- Last gear of a robot's left mop drive. It also forms the upper side of two helical ways, which move the mop's spindle up or down when the motor changes direction.
- Datum: the spindle's axis, heights above the floor.
- Driven by a 14-tooth pinion, module 0.5, profile shift +0.3, 15 mm away, z 60 to 63. The wheel on the same pin, 23.7 mm across, turns at z 63.4 to 66.4.
- Bearings: a bore of 18.6 mm at z 60, tapering to 18.2 at z 39; a 3.7 mm hole at z 67 to 72.
- Inside: a ramp ring, 14.6 mm outside, z 39.5 to 58.5, with two opposite posts of 16°. Spindle neck 7.6 mm.
- A 2 mm cross pin climbs from z 44 to 55.5, 30.5 mm per turn anticlockwise from above.
- 0.25 N m, 200 rpm.
- 300,000 a year.

Gear, bearing and cam meet in this piece, and all three slide. Acetal does that with little grease, and moulding gives the teeth and the helix in one shot.

The gear has 46 teeth, for a last step of 3.3. At 0.25 N m its 3 mm face carries 250 / 11.5 = 22 N. Below it a tube 18 mm across runs in the long bore and takes the tilt from the pad. Above it, the neighbouring wheel comes within 3.2 mm of the axis. The neck there is therefore only 5.2 mm thick, and it ends in a 3.5 mm journal.

Two wedges inside the tube hang between the ring's posts. Their undersides follow the pin's path 1.65 mm higher. That looks generous for a pin of 1 mm radius, but near the spindle the helix stands at 51°, and only 1.04 mm is left square to the face.

The part in build123d (millimetres):

```python
"""Left lift sleeve."""

import math
from functools import cache
from build123d import *

THIN = 1.6
DRAFT = 0.6
PIN = 2
COARSE, FINE, PINION, COMPOUND, SHIFT, BACKLASH = 0.6, 0.5, 14, 46, 0.3, 0.12
FACE = {COARSE: 3.5, FINE: 3}  # width of a wheel; each plane of gears lies one STEP above the last
STEP = {module: width + 0.4 for module, width in FACE.items()}
MOP_Z = 58
MOP_DEPTH = 12.4
LIFT = 11.5
LIFT_LEAD = 30.5
LIFT_PIN_Z = 44
SPINDLE_NECK = 7.6
RAMP_D = 14.6
SLEEVE_D = 18
SLEEVE_Z = 39.5


def polar(radius, angle, about=(0, 0)):
    return about[0] + radius * math.cos(math.radians(angle)), about[1] + radius * math.sin(math.radians(angle))


def disc(diameter, at=(0, 0)):
    with BuildSketch() as sketch:
        with Locations(at):
            Circle(diameter / 2)
    return sketch.sketch


def panel(width, height, radius=0, at=(0, 0), angle=0):
    with BuildSketch() as sketch:
        with Locations(at):
            RectangleRounded(width, height, radius, rotation=angle) if radius else Rectangle(width, height, rotation=angle)
    return sketch.sketch


def area(x0, x1, y0, y1, radius=0, grow=0):
    return panel(abs(x1 - x0) + 2 * grow, abs(y1 - y0) + 2 * grow, radius and radius + grow, ((x0 + x1) / 2, (y0 + y1) / 2))


def prisms(sketches, z0, z1, draft=DRAFT, on=Plane.XY, blend=0):
    """Sketches, at their true size at z0, drawn out to z1 and narrowing by the draft on the way; blend rounds the edges at z1."""
    solids = []
    for face in (face for sketch in (sketches if isinstance(sketches, list) else [sketches]) for face in sketch.faces()):
        solid = extrude(Pos(0, 0, z0) * face, abs(z1 - z0), (0, 0, z1 - z0), mode=Mode.PRIVATE).solid()
        if draft:
            solid = solid.draft([side for side in solid.faces() if abs(side.normal_at().Z) < 0.5], Plane((0, 0, z0), z_dir=(0, 0, z1 - z0)), draft)
        if blend:
            solid = solid.fillet(blend, solid.faces().sort_by(Axis.Z)[-1 if z1 > z0 else 0].edges())
        solids.append(on.location * solid)
    return solids


def pad(sketches, z0, z1, draft=DRAFT, on=Plane.XY, blend=0):
    add(prisms(sketches, z0, z1, draft, on, blend))


def pocket(sketches, z0, z1, draft=DRAFT, on=Plane.XY, blend=0):
    add(prisms(sketches, z0, z1, draft, on, blend), mode=Mode.SUBTRACT)


def bosses(places, diameter, z0, z1, draft=DRAFT, on=Plane.XY):
    pad([disc(diameter, place) for place in places], z0, z1, draft, on)


def holes(places, diameter, z0, z1, draft=0, on=Plane.XY):
    pocket([disc(diameter, place) for place in places], z0, z1, draft, on)


def teeth(module, count, phase=0):
    """A 20 degree involute gear with a tooth at the angle phase. Pinions are shifted out, and wheels in by as much."""
    shift, pressure = SHIFT if count == PINION else -SHIFT, math.radians(20)
    pitch = module * count / 2
    base, tip, root = pitch * math.cos(pressure), pitch + module * (1 + shift), pitch - module * (1.25 - shift)
    involute = lambda angle: math.tan(angle) - angle
    half_pitch = (module * (math.pi / 2 + 2 * shift * math.tan(pressure)) - BACKLASH / 2) / (2 * pitch)
    half = lambda radius: math.degrees(half_pitch + involute(pressure) - involute(math.acos(min(base / radius, 1))))
    flank = [root, (root + 2 * tip) / 3 - module / 2, tip]
    edges = []
    for k in range(count):
        middle = phase + 360 * k / count
        rising, falling = ([polar(radius, middle + side * half(radius)) for radius in flank] for side in (-1, 1))
        following = polar(root, middle + 360 / count - half(root))
        edges += [Edge.make_three_point_arc(*rising), Edge.make_line(rising[-1], falling[-1]), Edge.make_three_point_arc(*falling[::-1]), Edge.make_line(falling[0], following)]
    return Face(Wire(edges))


ORIGIN = [(0, 0)]
MOP_PLANES = [MOP_Z + 2 + k * STEP[FINE] for k in range(3)]
MOP_TOP = MOP_Z + MOP_DEPTH
LIFT_TURN = 360 * LIFT / LIFT_LEAD
RAMP_BORE = SPINDLE_NECK + 0.5
RAMP_END, RAMP_GAP, RAMP_TOP = math.degrees(math.asin(PIN / RAMP_BORE)), 1.65, MOP_Z + 0.5


def above_ramp(hand, offset, play=0):
    """Two helical wedges: all that lies above the path of the spindle's pin, raised by offset."""
    start, end = play - RAMP_END, LIFT_TURN + RAMP_END - play
    angles = [start + (end - start) * k / 8 for k in range(9)]
    sections = [Rot(0, 0, hand * angle) * Plane.XZ.location * area(2.5, RAMP_D / 2 + 1, LIFT_PIN_Z + offset + LIFT_LEAD * angle / 360, MOP_TOP).face() for angle in angles]
    wedge = loft(sections, mode=Mode.PRIVATE).solid()
    return [wedge, Rot(0, 0, 180) * wedge]


def lift_sleeve(hand):
    """The last gear of the drive. Its ramps press the spindle down while it turns forward."""
    low, top = MOP_PLANES[0], MOP_PLANES[0] + FACE[FINE]
    with BuildPart() as sleeve:
        pad(teeth(FINE, COMPOUND, 180 / COMPOUND), low, top, 0)
        bosses(ORIGIN, SLEEVE_D + 0.35, low, SLEEVE_Z, 0.5)
        holes(ORIGIN, RAMP_D, SLEEVE_Z, RAMP_TOP, 0.5)
        ring = prisms(disc(RAMP_D + 0.6) - disc(RAMP_BORE - 0.2), RAMP_TOP + 0.5, SLEEVE_Z, 0.5)[0]
        add([wedge & ring for wedge in above_ramp(hand, RAMP_GAP, 0.5)])
        pocket(disc(SLEEVE_D - 2) - disc(5.4), top, low + 0.6, 5)
        bosses(ORIGIN, 5.2, top, MOP_PLANES[2] + 0.1, 0.5)
        bosses(ORIGIN, 3.5, MOP_PLANES[2], MOP_TOP + THIN, 0)
        holes(ORIGIN, 2.4, RAMP_TOP, MOP_PLANES[2] - 1.5, 1)
    return sleeve.part


@cache
def make_left_lift_sleeve():
    return lift_sleeve(1)


result = make_left_lift_sleeve()
```
